- The box between a robot's last two axes. Datum: where they cross; y is the bend axis, z the tool axis, tool downward.
- It swings in a fork with a 64 mm gap.
- At y = -31: gear flange, nine M4 on a 24 mm circle, and a 16 x 5 bearing let in 3 mm. Round them a 50 x 65 x 7 bearing from y = -30 to -23, held by its outer ring.
- At y = +31: hollow stub, 35 mm spigot, four M3 on a 42.5 mm circle.
- At z = -51: reducer, 64 mm flange, pilot 38 x 3, eight M3 on a 56 mm circle.
- At z = -32: motor, 40 mm square, 82 long, 30 mm pilot, two M4 on a 46 mm circle. It goes in from above with its cables, under a screwed lid.
- Under the lid too: the earth wire's lug, on an M4 screw.
- At x = -35: two gauge holes, 4 mm wide and 4 deep, that set the axes to zero. Their partners in fork and tool flange lie 40 mm off along the axis and 30 across.
- Peak torque: 43 N m bend, 18 N m tool. Splash.
- 300 a year.

Bearing seats and gear faces on three sides must agree with one another, so I mill the body from a 6061-T6 block. At 62 mm wide it leaves 1 mm to each prong. It is 70 mm the other way, because the 65 mm bearing seat needs metal round it: 2.5 mm remain at each side from y = -26 inward. Toward the face the block's 5 mm corner radius thins this to 0.5 mm at the bearing's outer end, y = -30, and the groove's mouth breaks through the rounding. The balls run at y = -26.5, where the wall is still 2.5 mm.

A pocket of 45 x 42 mm, open at the top, takes the motor. Its 19 mm floor separates motor and reducer. A channel 26 mm wide beside the motor brings the cables up and leaves a 4 mm outer wall.

The near bearing sits in a ring groove round a 44 mm island, to which the gear is bolted. The wall there is 10 mm and the groove 8.3 deep at its relief, so 1.7 mm remain toward the pocket. Two of the stub's M3 threads pass the channel's edge with only 0.5 mm between, which is the weak spot. The gear's nine M4 threads run through the full 10 mm.

The part in CadQuery (millimetres):

```python
"""Wrist body."""

import math
import cadquery as cq

LEAD_IN = 0.5
PLAY = 0.02  # off the diameter of a spigot, and off that of a seat that grips a bearing
PITCH = {3: 0.5, 4: 0.7}
ZERO_D, ZERO_DEEP, ZERO_ALONG, ZERO_ACROSS = 4, 4, 40, 30
TOOL_ASIDE = 6


def facing(origin, z, x=None):
    """A plane whose z points out of the metal."""
    return cq.Plane(origin, x or ((0, 1, 0) if z[0] and not z[2] else (1, 0, 0)), z)


def polar(radius, angle):
    return radius * math.cos(math.radians(angle)), radius * math.sin(math.radians(angle))


def ring(circle, count, start=0):
    return [polar(circle / 2, start + 360 * k / count) for k in range(count)]


def corners(a, b):
    return [(a, b), (-a, b), (-a, -b), (a, -b)]


def rounded(x, y, radius, low, high):
    """An upright block with rounded corners, between two heights."""
    return cq.Workplane("XY", origin=(0, 0, low)).rect(x, y).extrude(high - low).edges("|Z").fillet(radius)


def turned(profile, place):
    """The solid of revolution of a half section (radius, height) about the z of a place."""
    solid = cq.Workplane("XZ").polyline(profile).close().revolve(360, (0, 0), (0, 1)).val()
    return solid.moved(cq.Location(place))


def drilled(place, d, depth, points=((0, 0),)):
    return cq.Workplane(place).pushPoints(list(points)).circle(d / 2).extrude(-depth)


def tapped(place, m, depth, points=((0, 0),)):
    """Blind threads at their major diameter, with three pitches of core hole below."""
    return drilled(place, m, depth, points).union(drilled(place, m - PITCH[m], depth + 3 * PITCH[m], points))


def grooved(place, inner, outer, depth):
    """A ring-shaped recess in a face, between two diameters."""
    return cq.Workplane(place).circle(outer / 2).circle(inner / 2).extrude(-depth)


def bored(place, d, depth, lead_in=LEAD_IN):
    """A seat with its lead-in."""
    return turned([(0, 0), (d / 2 + lead_in, 0), (d / 2, -lead_in), (d / 2, -depth), (0, -depth)], place)


SMALL_FLANGE, SMALL_CIRCLE, SMALL_COUNT, SMALL_SCREW = 64, 56, 8, 3
SMALL_PILOT, SMALL_PILOT_L, SMALL_OUT_Z = 38, 3, 19
FLAT_OUT_Z, FLAT_OUT_THICK, FLAT_OUT_CIRCLE, FLAT_OUT_COUNT, FLAT_OUT_SCREW = 14, 2, 24, 9, 4
TRUNNION_NOSE_BORE = 45
INPUT_BEARING_OUTER, INPUT_BEARING_WIDE, INPUT_BEARING_RELIEF = 16, 5, 13
MOTOR_PILOT, MOTOR_CIRCLE, MOTOR_SCREW, MOTOR_COUNT, MOTOR_SHOULDER = 30, 46, 4, 2, 19
BEARING_OUTER, BEARING_WIDE = 65, 7
BEARING_LIP = 61  # the bore of a shoulder that touches the outer ring only
O_SEAT = 1.2
LUG_SCREW = 4
LUG_THREAD, LUG_SEAT = 8, 10
FORE_HALF = 40
FORK_HALF = 32
WRIST_X, WRIST_Y, WRIST_TOP, WRIST_UNDER, WRIST_COLLAR, WRIST_CORNER = 35, 31, 49, -51, -40, 5
WRIST_POCKET, TOOL_MOTOR_Z, WRIST_CHANNEL = (45, 42, 8.5), WRIST_UNDER + MOTOR_SHOULDER, (26, 27, 6.5)
STUB_SPIGOT = 35
STUB_FLANGE = 55
STUB_CIRCLE = 42.5
WRIST_COVER_SCREWS = corners(30, 26)
TOOL_THICK = 8

FOREARM_ZERO_Y, FOREARM_ZERO_Z = (FORE_HALF + FORK_HALF) / 2, 10  # the fork's gauge hole, as it lies when the tool axis is square to the forearm
C = LEAD_IN

STUB_SPOTS = ring(STUB_CIRCLE, 4, 45)
TRUNNION_SHOULDER = FLAT_OUT_Z + 1
WRIST_NEAR = facing((0, -WRIST_Y, 0), (0, -1, 0))
WRIST_FAR = facing((0, WRIST_Y, 0), (0, 1, 0))
WRIST_ROOF = facing((0, 0, WRIST_TOP), (0, 0, 1))
TOOL_UNIT = facing((0, 0, WRIST_UNDER), (0, 0, -1))
TOOL_MOTOR = facing((0, 0, WRIST_UNDER), (0, 0, -1), (0, 1, 0))
BEND_SEAT = (TRUNNION_NOSE_BORE - 1, BEARING_OUTER - PLAY, TRUNNION_SHOULDER + BEARING_WIDE - FLAT_OUT_Z)
BEND_RELIEF = (BEND_SEAT[0], BEARING_LIP, BEND_SEAT[2] + 0.3)
BEND_SPOTS = ring(FLAT_OUT_CIRCLE, FLAT_OUT_COUNT)
BEARING_RELIEF = (STUB_FLANGE, BEARING_OUTER + 2, 0.5)  # inner and outer diameter, depth
LUG_RECESS = (16, 6.5)  # long, deep
WRIST_EARTH = facing((-27, -4, WRIST_TOP - LUG_RECESS[1]), (0, 0, 1), (*polar(1, 56), 0))
WRIST_ZEROS = [facing((-WRIST_X, FOREARM_ZERO_Y - ZERO_ALONG, FOREARM_ZERO_Z - ZERO_ACROSS), (-1, 0, 0)),
               facing((-WRIST_X, ZERO_ACROSS - TOOL_ASIDE, WRIST_UNDER - SMALL_OUT_Z - TOOL_THICK / 2 + ZERO_ALONG), (-1, 0, 0))]

wrist = rounded(2 * WRIST_X, 2 * WRIST_Y, WRIST_CORNER, WRIST_COLLAR, WRIST_TOP)
collar = (
    cq.Workplane("XY", origin=(0, 0, WRIST_UNDER))
    .circle(SMALL_FLANGE / 2 + 0.5)
    .extrude(WRIST_COLLAR - WRIST_UNDER)
    .intersect(cq.Workplane("XY").box(2 * WRIST_X, 2 * WRIST_Y, 200))
)
wrist = wrist.union(collar)

# the J6 motor stands in here
wrist = wrist.cut(rounded(*WRIST_POCKET, TOOL_MOTOR_Z, WRIST_TOP))
# channel for its plugs and cables
wrist = wrist.cut(rounded(*WRIST_CHANNEL, 0, WRIST_TOP).translate((0, WRIST_CHANNEL[1] / 2, 0)))

lug_recess = (
    cq.Workplane(WRIST_EARTH)
    .center(LUG_RECESS[0] / 2, 0)
    .slot2D(LUG_RECESS[0] + LUG_SEAT, LUG_SEAT)
    .extrude(LUG_RECESS[1])
)
wrist = wrist.cut(lug_recess).cut(tapped(WRIST_EARTH, LUG_SCREW, LUG_THREAD))

wrist = (
    wrist
    .cut(bored(TOOL_UNIT, SMALL_PILOT, SMALL_PILOT_L + O_SEAT))
    .cut(drilled(facing((0, 0, TOOL_MOTOR_Z), (0, 0, 1)), MOTOR_PILOT + 4, O_SEAT))
    .cut(drilled(TOOL_UNIT, MOTOR_PILOT, TOOL_MOTOR_Z - WRIST_UNDER))
    .cut(tapped(TOOL_UNIT, SMALL_SCREW, 10.5, ring(SMALL_CIRCLE, SMALL_COUNT, 180 / SMALL_COUNT)))
    .cut(drilled(TOOL_MOTOR, MOTOR_SCREW, TOOL_MOTOR_Z - WRIST_UNDER, ring(MOTOR_CIRCLE, MOTOR_COUNT, 45)))
)

island, seat, deep = BEND_SEAT[0] / 2, BEND_SEAT[1] / 2, BEND_SEAT[2]
wrist = (
    wrist
    .cut(turned([(island, 0), (seat + C, 0), (seat, -C), (seat, -deep), (island, -deep)], WRIST_NEAR))
    .cut(grooved(WRIST_NEAR, *BEND_RELIEF))
    .cut(bored(WRIST_NEAR, INPUT_BEARING_OUTER, INPUT_BEARING_WIDE - FLAT_OUT_THICK))
    .cut(drilled(WRIST_NEAR, INPUT_BEARING_RELIEF, INPUT_BEARING_WIDE - FLAT_OUT_THICK + 0.5))
    .cut(drilled(WRIST_NEAR, FLAT_OUT_SCREW, WRIST_Y - WRIST_POCKET[1] / 2, BEND_SPOTS))
)

wrist = (
    wrist
    .cut(bored(WRIST_FAR, STUB_SPIGOT, WRIST_Y - WRIST_POCKET[1] / 2 + 1))
    .cut(grooved(WRIST_FAR, *BEARING_RELIEF))
    .cut(drilled(WRIST_FAR, 3, WRIST_Y - WRIST_POCKET[1] / 2, STUB_SPOTS))
    .cut(tapped(WRIST_ROOF, 3, 8, WRIST_COVER_SCREWS))
)

for zero in WRIST_ZEROS:
    wrist = wrist.cut(drilled(zero, ZERO_D, ZERO_DEEP))

result = wrist
```
